- Job: the open-topped housing of a surge suppressor. It holds a circuit board, is filled with casting resin and takes a snap-on lid.
- Datum: centre of the rim; x along, y to the rear, z up. Sizes in mm.
- Lid: 33.5 × 17, seated on the rim. Lip 27.9 × 14.4, 3 deep. At each end a loop 11.4 wide, 1.15 thick and 7.8 long, outer face flush with the lid's end. Its window is 6 wide and ends 5.95 below the rim.
- Board: 26.8 × 13.8 × 1.6, underside at z −19.6, wire tails 1 below it. Two 1.5 holes at x ±11, y −4.3 are free for locating it.
- Resin: poured to z −1.8.
- Space: 38 × 20, and 25 below the rim.
- Finger-safe, UL 94 V-0, −10 to +60 °C.
- 50,000 a year.

The case must locate a board, hold liquid and catch two loops. At 50,000 a year I mould it in V-0 PA6, with walls from 1.2 mm and 0.5° draft.

The mouth is 28.1 × 14.6 mm, which leaves the lip 0.1 mm all round. Each end has a channel 12 mm wide and 1.5 mm deep for its loop. In it a 5.5 mm wide ramp stands 1.2 mm proud and catches the loop by 0.8 mm. Its flat underside lies 5.8 mm below the rim, 0.15 mm above the loop's bar. The channel is open at top and bottom, so the two mould halves form the ramp without a slide.

Four ribs, 2 mm high, carry the board and keep its tails 1 mm off the floor. Two 1.6 mm pegs press into the 1.5 mm holes and hold it during the pour.

The front is crowned by 1 mm. That needs a slide and thickens the wall to 2.3 mm at mid-height, so the gate sits in the thick corner.

CAD program (build123d, mm):

```python
"""Case. Here z = 0 is its underside; the rim, the brief's datum, lies at z = 22.8."""

from build123d import *

WIDTH, DEPTH, RIM_Z = 33.5, 17, 22.8
WALL = 1.2
DRAFT = 0.5
EDGE_R, ROOT_R = 0.4, 0.3
CROWN = 1  # the front bulges from rim to foot
CHANNEL_W, CHANNEL_D = 12, 1.5
RAMP_W, RAMP_H, RAMP_Z, RAMP_LAND = 5.5, 1.2, 17, 2.2
ROOM_W, ROOM_D, ROOM_R = WIDTH - 2 * (CHANNEL_D + WALL), DEPTH - 2 * WALL, 0.8
RIB_PITCH, RIB_T, RIB_L = 22, 0.7, 3  # seats of the board
PEG_D, PEG_H, PEG_LEAD = 1.6, 4.4, 0.4
PEGS = [(x, RIB_L - ROOM_D / 2) for x in (-RIB_PITCH / 2, RIB_PITCH / 2)]  # at the front only, so that the board fits one way round
BOARD_Z = 3.2


def case_room():
    """The hollow of the case, with four ribs that carry the board and two pegs that hold it for the pour"""
    with BuildPart() as room:
        with BuildSketch(Plane.XY.offset(RIM_Z)):
            RectangleRounded(ROOM_W, ROOM_D, ROOM_R)
        extrude(amount=WALL - RIM_Z, taper=DRAFT)
        fillet(room.edges().group_by(Axis.Z)[0], EDGE_R)
        with BuildSketch(Plane.XY.offset(WALL)):
            with GridLocations(RIB_PITCH, ROOM_D, 2, 2):
                Rectangle(RIB_T, 2 * RIB_L)
        extrude(amount=BOARD_Z - WALL, taper=DRAFT, mode=Mode.SUBTRACT)
        with BuildSketch(Plane.XY.offset(WALL)):
            with Locations(PEGS):
                Circle(PEG_D / 2)
        extrude(amount=PEG_H, mode=Mode.SUBTRACT)
        chamfer(room.edges(Select.LAST).group_by(Axis.Z)[-1], PEG_LEAD)
    return room.part


floor_x = WIDTH / 2 - CHANNEL_D
room = case_room()
with BuildPart() as case:
    with BuildSketch(Plane.XY.offset(RIM_Z)) as plan:
        with Locations((0, -CROWN)):
            Rectangle(WIDTH, DEPTH + 2 * CROWN)
        with GridLocations(WIDTH, 0, 2, 1):
            Rectangle(2 * CHANNEL_D, CHANNEL_W, mode=Mode.SUBTRACT)
        fillet(plan.vertices().filter_by_position(Axis.X, -floor_x, floor_x), ROOT_R)
    extrude(amount=-RIM_Z, taper=DRAFT)
    # Crowned front
    with BuildSketch(Plane.YZ):
        with BuildLine():
            front = ThreePointArc((-DEPTH / 2, 0), (-DEPTH / 2 - CROWN, RIM_Z / 2), (-DEPTH / 2, RIM_Z))
            Polyline(front @ 1, (DEPTH, RIM_Z), (DEPTH, 0), front @ 0)
        make_face()
    extrude(amount=WIDTH, both=True, mode=Mode.INTERSECT)
    faces = case.faces().sort_by(Axis.Y)
    back = faces[-1].edges().filter_by_position(Axis.Z, WALL, RIM_Z - WALL)
    fillet(faces[0].edges() + back + case.faces().sort_by(Axis.Z)[0].edges(), EDGE_R)
    # Latch ramps, the right one
    with BuildSketch(Plane.XZ):
        Polygon((floor_x - WALL / 2, RAMP_Z), (floor_x + RAMP_H, RAMP_Z), (floor_x + RAMP_H, RAMP_Z + RAMP_LAND),
                (floor_x, RIM_Z), (floor_x - WALL / 2, RIM_Z), align=None)
        mirror(about=Plane.YZ)
    extrude(amount=RAMP_W / 2, both=True)
    add(room, mode=Mode.SUBTRACT)

result = case.part
```
